- Keeps four small oxygen bottles upright on a submersible's cabin floor.
- Bottles: 70 mm across, 345 mm high, 2 kg each. They stand on the floor and are lifted out by hand.
- Each bottle is gripped by a rubber grommet made for a 74 mm hole in thin sheet, with a 79 mm flange.
- Datum: the midpoint between two M6 floor threads at y = ±105 mm.
- Room: a 190 mm diameter canister is centred at x = -190 mm, and a cushion begins at x = 90 mm. The floor plank ends at y = ±140 mm.
- Load: the craft's pitching and rolling.
- Environment: damp cabin air that may be rich in oxygen.
- One is needed each year.

The floor carries the bottles' weight, so this part only has to stop them tipping. It does that best near half their height. The top sheet stands 152 mm above the floor, against 345 mm bottles.

A bridge folded from one 2 mm sheet of 5052 aluminium is enough. It is laser cut, bent and painted. Separate clamps would need a tool each time a bottle is taken out; here it pulls out of its grommet.

Four holes of 74.4 mm sit on an 80 mm square, so the grommet flanges just clear one another. That closeness keeps the rack to 170 mm in x, between the canister and the cushion. The strips between holes are only 5.6 mm wide, but the bottles push against the whole sheet.

Two feet, 30 mm wide, put one screw at each side. Overall width is 240 mm, inside the plank.

CAD program (FreeCAD, mm):

```python
"""Oxygen rack."""

import math

import FreeCAD as App
import Part
from FreeCAD import Vector

CLEAR = {3: 3.4, 4: 4.5, 5: 5.5, 6: 6.6, 8: 9, 10: 11, 12: 13.5, 16: 17.5}
SIDES = (-1, 1)
CONSOLE_T = 2
CONSOLE_FOOT = 30
CABIN_UNITS = {"large": (-190, 118), "small": (0, 105)}  # place along a plank, half the spacing of its screws
OXYGEN_RACK = (170, 176, 150)
SPARE_AT = 40
SPARE_HOLE = 74
SPARE_BOTTLES = [("Cabin oxygen bottle", i * SPARE_AT, k * SPARE_AT, SPARE_HOLE) for i in SIDES for k in SIDES]
RACK_SCREWS = [(0, s * CABIN_UNITS["small"][1], 0) for s in SIDES]


def arc_centre(a, b, r):
    """The centre of the short arc from a to b; it runs anticlockwise if r is positive."""
    chord = math.hypot(b[0] - a[0], b[1] - a[1])
    off = math.copysign(math.sqrt(max(r * r - chord * chord / 4, 0)), r) / chord
    return (a[0] + b[0]) / 2 - (b[1] - a[1]) * off, (a[1] + b[1]) / 2 + (b[0] - a[0]) * off


def region(points):
    """The face inside a run of points; a third number is the radius of the arc that arrives at a point."""
    edges = []
    for a, b in zip(points, [*points[1:], points[0]]):
        start, end = Vector(0, a[0], a[1]), Vector(0, b[0], b[1])
        if len(b) > 2:
            centre, way = Vector(0, *arc_centre(a, b, b[2])), Vector(0, b[1] - a[1], a[0] - b[0]).normalize()
            edges.append(Part.Arc(start, centre + way * b[2], end).toShape())
        else:
            edges.append(Part.LineSegment(start, end).toShape())
    return Part.Face(Part.Wire(edges))


def hat(half, height, foot, thick, r):
    """The section of a hat-shaped bracket: inside half width and height, and how far its feet reach."""
    R, toe = r + thick, half + thick + foot
    right = [(half + R, 0, R), (toe, 0), (toe, thick), (half + R, thick), (half + thick, R, -r), (half + thick, height - r), (half - r, height + thick, R)]
    left = [(r - half, height + thick), (-half - thick, height - r, R), (-half - thick, R), (-half - R, thick, -r), (-toe, thick), (-toe, 0), (-half - R, 0), (-half, R, R)]
    return region([*right, *left, (-half, height - r), (r - half, height, -r), (half - r, height), (half, height - r, -r), (half, R)])


size = OXYGEN_RACK
units = SPARE_BOTTLES
feet = RACK_SCREWS

section = hat(size[1] / 2, size[2], CONSOLE_FOOT, CONSOLE_T, CONSOLE_T)
part = section.translated(Vector(-size[0] / 2, 0, 0)).extrude(Vector(size[0], 0, 0))

holes = [Part.makeCylinder(CLEAR[6] / 2 + 0.5, 10, Vector(x, y, z - 5)) for x, y, z in feet]
for _, x, y, d in units:
    holes.append(Part.makeCylinder(d / 2 + 0.2, 10, Vector(x, y, size[2] - 5)))

result = part.cut(holes)
Part.show(result)
```
